This conductor joins a breaker pole's lower cable clamp to its trip coil and carries 63 A. Heights are off the rail's front face; distances run from the pole's middle toward the lower end.

**Clamp:** a cage, 10.4 wide inside, at 26 to 36. An M5 screw presses down at 31, while the cage pulls the cable's flat blade up; the blade's top face belongs at height 18. Tightening with 2 N m gives about 2 kN.

**Case:** its walls can hold the conductor on both sides of the cage, at 24.3 to 25.7 and beyond 36.3. The case ends at 38.5.

**Coil:** the tail of its 3 mm wire lies across the pole at 19.45, underside at height 25.

**Keep clear of:** the arc chute, from 21.55 inward and up to height 20.1; the magnet's yoke, whose lower edge is at height 26.5; and the coil's other conductor, which starts at 10.8.

We build 36,000 a year.

Clamp and coil lie at different heights with little between them, so the part is a Z-shaped strip. At 36,000 a year it comes from a progressive die with two bends. Copper is chosen for the current, and silver plating keeps the clamped face from oxidising.

The strip is 9 x 1.5 mm: 63 / 13.5 = 4.7 A/mm2. Its tongue has its underside at height 18 and runs out to 37, so it passes right through the cage and ends 0.7 mm inside the case's outer wall. Held at both sides, it can't tilt under the screw.

The riser stands at 22.5, in the 2.75 mm between arc chute and bay wall. The upper leg has its top face at height 25, under the coil's tail, and leaves 1.5 mm to the yoke's edge. It ends at 17.6: that gives the wire a flat seat, and stays 6.8 mm from the coil's other conductor, so that the current has to go through the turns.

The model, in CadQuery:

```python
"""Coil terminal. y is the height off the rail's front face; x runs from the pole's middle toward its upper end, so distances toward the lower end are negative."""

import cadquery as cq

LUG_T = 1.5
BREAKER_LUG_Z = 16.5
LEAD_W, LEAD_T, LEAD_R, LEAD_END, LEAD_KNEE = 9, 1.5, 1.2, 37, 22.5  # copper strips
HORN_ROOT = -10.8
TRIP_Y = 32
TRIP_X = (-21.2, -7.2)
TRIP_WIRE = 3
TUBE_D = 8

TONGUE_Y = BREAKER_LUG_Z + LUG_T + LEAD_T / 2
COIL_LEAD_Y = TRIP_Y - TUBE_D / 2 - TRIP_WIRE - LEAD_T / 2
COIL_LEAD_END = sum(TRIP_X) - HORN_ROOT
wide = LEAD_W
t = LEAD_T
r = LEAD_R

# corners of the two bends, on the inside and the outside of each
inside = [(-LEAD_KNEE - t / 2, TONGUE_Y + t / 2), (-LEAD_KNEE + t / 2, COIL_LEAD_Y - t / 2)]
outside = [(-LEAD_KNEE + t / 2, TONGUE_Y - t / 2), (-LEAD_KNEE - t / 2, COIL_LEAD_Y + t / 2)]


def corners(points):
    """Selects the upright edges at two points of the section."""
    a, b = [cq.selectors.NearestToPointSelector((x, y, 0)) for x, y in points]
    return a + b


strip = (
    cq.Workplane("XY")
    .polyline([
        (-LEAD_END, TONGUE_Y - t / 2),
        outside[0],
        inside[1],
        (COIL_LEAD_END, COIL_LEAD_Y - t / 2),
        (COIL_LEAD_END, COIL_LEAD_Y + t / 2),
        outside[1],
        inside[0],
        (-LEAD_END, TONGUE_Y + t / 2),
    ])
    .close()
    .extrude(wide / 2, both=True)
    .edges(corners(inside)).fillet(r)
    .edges(corners(outside)).fillet(r + t)
)

result = strip
```
